Three motor wires run along a flat spoke under a drone's rotor, in its downwash. They need holding and covering. There are four such runs in a drone, so 80,000 pieces a year.

Datum: the rotor's axis at the spoke's top face; r runs outward along the spoke, in mm.

- Spoke: 5.6 wide, 1 thick, edges free.
- Wires: three of 1.6 diameter side by side, 4.9 wide in all, lying on the spoke.
- A stop on the spoke ends at r 16.9; a metal plate begins at r 47.
- Blades pass 4.8 above the spoke's top.
- The ground is 3.3 below it.
- The piece goes on by hand after the wires are laid, without tools, and comes off for repair.
- Dry air, 0 to 40 °C.

Nothing along the run changes, so the cover can be one constant section: PVC, extruded and sawn to 29.5 mm. That needs only a simple die, and the stop and the plate keep the piece from sliding.

The section is a channel 7.3 mm wide with walls from 0.8 mm. Inside, 5.0 x 1.9 mm holds the three wires side by side. Small shoulders rest on the spoke's top, so the roof never presses on the wires.

Below, two lips hook 0.5 mm under the spoke's edges. Their sloped undersides spread the walls as the cover is pushed down, and PVC is supple enough to spring back. The lips are flat on top, so a pull upward doesn't spread the walls: for repair, one lip is prised outward from below by 0.5 mm, until it clears the spoke's edge, and the cover is tipped off.

The roof stands 2.7 mm above the spoke, which leaves about 2 mm to the blades. The lips end 2.2 mm below the spoke's top, 1.1 mm off the ground.

CAD program (FreeCAD, mm):

```python
"""Wire cover. It runs along x, which points outward; x = 0 is its inner end, at r 17, and z = 0 is the spoke's top."""

import FreeCAD as App
import Part
from FreeCAD import Vector

WIRE_SPOKE_W = 5.6
WIRE_SPOKE_T = 1
WIRE_D = 1.6
COVER_RUN = (17, 46.5)


def wire_cover_section():
    """A channel that clips over the widened spoke; y = 0 is the spoke's top."""
    inner, wall, roof, under = WIRE_SPOKE_W / 2 + 0.05, 0.8, WIRE_D + 0.3, -WIRE_SPOKE_T
    right = [(inner - 0.35, roof), (inner - 0.35, 0), (inner, 0), (inner, under - 0.05), (inner - 0.55, under - 0.05), (inner - 0.55, under - 0.3), (inner + 0.2, under - 1.2), (inner + wall, under - 1.2),
             (inner + wall, roof + 0.3), (inner + 0.3, roof + wall)]
    return right + [(-x, y) for x, y in reversed(right)]


points = [Vector(0, x, y) for x, y in wire_cover_section()]
section = Part.Face(Part.makePolygon(points + points[:1]))
cover = section.extrude(Vector(COVER_RUN[1] - COVER_RUN[0], 0, 0))

result = cover
Part.show(result)
```
